Two levelling rods of a robot arm meet at a rocking plate on the elbow axis; please design it. Along the axis, measure outward from the rods' middle plane.

The plate turns on two 30 x 55 x 17 taper bearings that span 25.5 to 90.5 mm, with a 7 mm seal outside each. The rods' 20 mm pins stand 168 mm back and 84 mm up, and 106 mm forward and 90 mm up. Each pin enters from the rod's side, where the plate must stay 18 mm off the middle plane, and is clamped through 24 mm of metal.

The plate also holds a 16 mm stop post, 100 mm from the axis and 57° above level to the front. Its 44 mm sleeve seats at 4 mm; the shank goes 46 mm deeper and is held by an M8 screw from behind. The forearm strikes the sleeve 22 to 50 mm inward of the rods' middle plane. The post can take 13 kN across it before it bends, and the plate must outlast it. Low mass matters, as the plate rides at the elbow. 300 a year, in oil mist.

The post's 13 kN at 100 mm has to be held by the rear rod. Its lever shrinks to 103.5 mm at one end of travel, so the rod pin sees 12.6 kN. The plate is sized for that pair of forces.

I cast it flat in A356 and treat it to T6, for low mass and for bosses of different heights on one web. The web is 20 mm thick. A rib on its back, 56 mm wide on the hub's axis and 32 mm on the post's, carries the post's moment straight into the hub. I estimate 160 MPa against a yield of 180, with 200 on the skin of one fillet. That is accepted for a rare event and has to be tested.

The hub is 80 mm long and 72 mm across at the parting, which leaves 8.5 mm round the inner bearing; the draft thins this to 7 mm round the outer one. Its bore is straight, with circlips as shoulders, so both bearing seats are cut in one pass. The pin bosses are 46 mm across. Paint protects all but the seats.

CAD program (FreeCAD, mm):

```python
"""Elbow plate; x to the rear, y up, z toward the rods. The origin lies on the elbow axis in the web's middle, 30 mm outward of the rods' middle plane."""

import math
import FreeCAD as App
import Part
from FreeCAD import Vector

REAR_CRANK, FRONT_CRANK = (168, 84), (-106, 90)  # the rods' pins from the elbow axis, along x and y
STOCK, DRAFT, LEAD_IN = 3, 1.5, 0.6
CLEAR_M8 = 9
SEAL_W = 7
B6004_BORE = 20
T32006_OD, T32006_WIDTH = 55, 17
T32006_GROOVE, T32006_SLOT, T32006_CLIP = 58, 2.15, 2  # its DIN 472 circlip
SEAL_ROOM = SEAL_W + 0.5  # from a hub's face to the back of its cone
LEVER_T = 24
PLATE_HUB_R, PLATE_HUB_T, PLATE_WEB_T, PLATE_BOSS_R, PLATE_SADDLE = 36, 80, 20, 23, (25, 62)
PLATE_RIB_W, PLATE_RIB_H, PLATE_BLEND = (56, 32), 28, 5  # on its back, from the hub to the slope stop's boss
POST_SLEEVE = 44
SLOPE_STOP_R, SLOPE_STOP_ANGLE, SLOPE_BOSS_R, SLOPE_SEAT = 100, 57, 22, 26  # from the elbow axis, above level to the front; the boss's face off the web's middle
SLOPE_POST_D = 16
SLOPE_SOCKET = 46
SLOPE_FLOOR = 12
UP, DOWN = Vector(0, 0, 1), Vector(0, 0, -1)


def polar(radius, angle):
    return radius * math.cos(math.radians(angle)), radius * math.sin(math.radians(angle))


def outline(points, z=0, inset=0):
    """A counterclockwise polygon, drawn in by the inset; a third number rounds that corner."""
    corners = [Vector(p[0], p[1], z) for p in points]
    runs = []
    for i, p in enumerate(points):
        before = corners[i] - corners[i - 1]
        after = corners[(i + 1) % len(corners)] - corners[i]
        n1 = Vector(before.y, -before.x, 0).normalize()
        n2 = Vector(after.y, -after.x, 0).normalize()
        miter = (n1 + n2) * (1 / (1 + n1.dot(n2)))
        if len(p) > 2:
            radius = math.copysign(p[2], before.cross(after).z)  # negative in a hollow corner
            centre = corners[i] - miter * radius
            middle = (n1 + n2).normalize()
            runs.append([centre + n * (radius - inset) for n in (n1, middle, n2)])
        else:
            runs.append([corners[i] - miter * inset])
    edges = []
    for run, following in zip(runs, runs[1:] + runs[:1]):
        if len(run) > 1:
            edges.append(Part.Arc(*run).toShape())
        if run[-1].distanceToPoint(following[0]) > 1e-6:
            edges.append(Part.LineSegment(run[-1], following[0]).toShape())
    return Part.Wire(edges)


def turned(profile, at=Vector(0, 0, 0)):
    """Revolves a profile of radius and height about the z of a point."""
    face = Part.Face(outline(profile))
    face.rotate(Vector(0, 0, 0), Vector(1, 0, 0), 90)
    return face.revolve(Vector(0, 0, 0), UP, 360).translated(at)


def barrel(radius, z0, z1, parting=0.0, edge=5):
    """The profile of a cast boss that is widest at the parting."""
    lean = math.tan(math.radians(DRAFT))
    return [(0, z0), (radius - lean * (parting - z0), z0, edge), (radius, parting), (radius - lean * (z1 - parting), z1, edge), (0, z1)]


def beside(angle, way, points):
    """Points that are given along a radial line and off it, to its left (way 1) or its right; a third number is kept."""
    (c, s) = polar(1, angle)
    return [(r * c - way * t * s, r * s + way * t * c, *more) for r, t, *more in points]


def middle_of(edge):
    return edge.valueAt((edge.FirstParameter + edge.LastParameter) / 2)


def joints(whole, *pieces):
    """The edges along which the pieces meet."""
    old = Part.makeCompound([e for piece in pieces for e in piece.Edges if not e.Degenerated])
    return [e for e in whole.Edges if not e.Degenerated and old.distToShape(Part.Vertex(middle_of(e)))[0] > 0.01]


def bore(face, into, d, depth):
    """A fit with its lead-in."""
    return [Part.makeCylinder(d / 2, depth, face, into), Part.makeCone(d / 2 + LEAD_IN, d / 2, LEAD_IN, face, into)]


def cup_depth(width):
    """From a hub's face to the back of the cup."""
    return SEAL_ROOM + width


PLATE_PINS = (REAR_CRANK, FRONT_CRANK)
HUB_BACK = LEVER_T / 2 - PLATE_HUB_T


def elbow_plate_skin():
    (rx, ry), (fx, fy), r, half = REAR_CRANK, FRONT_CRANK, PLATE_BOSS_R - 3, PLATE_WEB_T / 2
    toward, lobe = 180 - SLOPE_STOP_ANGLE, SLOPE_BOSS_R + PLATE_BLEND + 2

    # the lobe round the slope stop, blended into the web's upper edge
    stop = Vector(*polar(SLOPE_STOP_R, toward), 0)
    saddle, shoulder = Vector(*PLATE_SADDLE, 0), Vector(fx + 4, fy + r, 0)
    along = (shoulder - saddle).normalize()
    out = Vector(along.y, -along.x, 0)
    blend = 2 * PLATE_BLEND
    rise = (saddle - stop).dot(out)
    spread = math.acos((rise + blend) / (lobe + blend))
    reach = (lobe + blend) * math.sin(spread) - blend * math.tan(spread / 2)
    near = stop + out * rise - along * reach
    top = stop + out * (lobe / math.cos(spread))
    far = stop + out * rise + along * reach

    web = [(-24, -22), (16, -28), (rx + 9, ry - r + 2, 3), (rx - 4, ry + r, 3), (*PLATE_SADDLE, 120),
           (near.x, near.y, blend), (top.x, top.y, lobe), (far.x, far.y, blend),
           (fx + 4, fy + r, 3), (fx - 13, fy - r + 5, 3)]
    inset = half * math.tan(math.radians(6))
    plate = Part.makeLoft([outline(web, -half, inset), outline(web), outline(web, half, inset)], True, True)

    boss = turned(barrel(SLOPE_BOSS_R, -SLOPE_SOCKET - SLOPE_FLOOR - 2, 2, -SLOPE_SEAT, 2), stop + UP * SLOPE_SEAT)
    whole = plate.fuse(boss).removeSplitter()
    plate = whole.makeFillet(PLATE_BLEND, joints(whole, plate, boss))

    root, tip = (width / 2 for width in PLATE_RIB_W)
    points = beside(toward, 1, [(0, -root), (SLOPE_STOP_R, -tip), (SLOPE_STOP_R, tip), (0, root)])
    rib = Part.makeLoft([outline(points), outline(points, -PLATE_RIB_H, PLATE_RIB_H * math.tan(math.radians(DRAFT)))], True, True)
    whole = plate.fuse(rib).removeSplitter()
    plate = whole.makeFillet(3, joints(whole, plate, rib))

    hub = turned(barrel(PLATE_HUB_R, HUB_BACK - 2, LEVER_T / 2 + 2, edge=2))
    whole = plate.fuse(hub).removeSplitter()
    plate = whole.makeFillet(3, [e for e in joints(whole, plate, hub) if middle_of(e).z < 0.1 - half])

    for pin in PLATE_PINS:
        plate = plate.fuse(turned(barrel(PLATE_BOSS_R, -LEVER_T / 2 - 2, LEVER_T / 2 + 2, edge=2), Vector(*pin, 0)))
    return plate.removeSplitter()


slope_x, slope_y = polar(SLOPE_STOP_R, 180 - SLOPE_STOP_ANGLE)
slope_face = Vector(slope_x, slope_y, SLOPE_SEAT)
slope_back = Vector(slope_x, slope_y, SLOPE_SEAT - SLOPE_SOCKET - SLOPE_FLOOR)
hub_back, hub_front = Vector(0, 0, HUB_BACK), Vector(0, 0, LEVER_T / 2)

# milled faces
pads = [Part.makeCylinder(PLATE_HUB_R + 1, 3 * STOCK, hub_back, DOWN),
        Part.makeCylinder(PLATE_HUB_R + 1, 3 * STOCK, hub_front, UP),
        Part.makeCylinder(POST_SLEEVE / 2 + 1, 3 * STOCK, slope_face, UP)]
for pin in PLATE_PINS:
    pads.append(Part.makeCylinder(PLATE_BOSS_R + 1, 3 * STOCK, Vector(*pin, -LEVER_T / 2), DOWN))
    pads.append(Part.makeCylinder(PLATE_BOSS_R + 1, 3 * STOCK, Vector(*pin, LEVER_T / 2), UP))

# one bore for both cups and both seals; each cup bears on a circlip
bores = bore(hub_back, UP, T32006_OD, PLATE_HUB_T + 1)
bores.append(Part.makeCone(T32006_OD / 2 + LEAD_IN, T32006_OD / 2, LEAD_IN, hub_front, DOWN))
near_clip = cup_depth(T32006_WIDTH) + T32006_CLIP
for depth in (near_clip, PLATE_HUB_T - near_clip + T32006_SLOT):
    bores.append(Part.makeCylinder(T32006_GROOVE / 2, T32006_SLOT, Vector(0, 0, HUB_BACK + depth - T32006_SLOT)))

# pin seats
for pin in PLATE_PINS:
    bores += bore(Vector(*pin, -LEVER_T / 2), UP, B6004_BORE, LEVER_T + STOCK)

# stop's socket
bores += bore(slope_face, DOWN, SLOPE_POST_D, SLOPE_SOCKET)

# stop's screw and its seat
holes = [Part.makeCylinder(CLEAR_M8 / 2, SLOPE_FLOOR + 3, slope_face + DOWN * SLOPE_SOCKET, DOWN),
         Part.makeCylinder(16 / 2, 2 + STOCK, slope_back, DOWN)]

plate = elbow_plate_skin()
for cuts in (pads, bores, holes):
    for tool in cuts:
        plate = plate.cut(tool)

result = plate.removeSplitter()
Part.show(result)
```
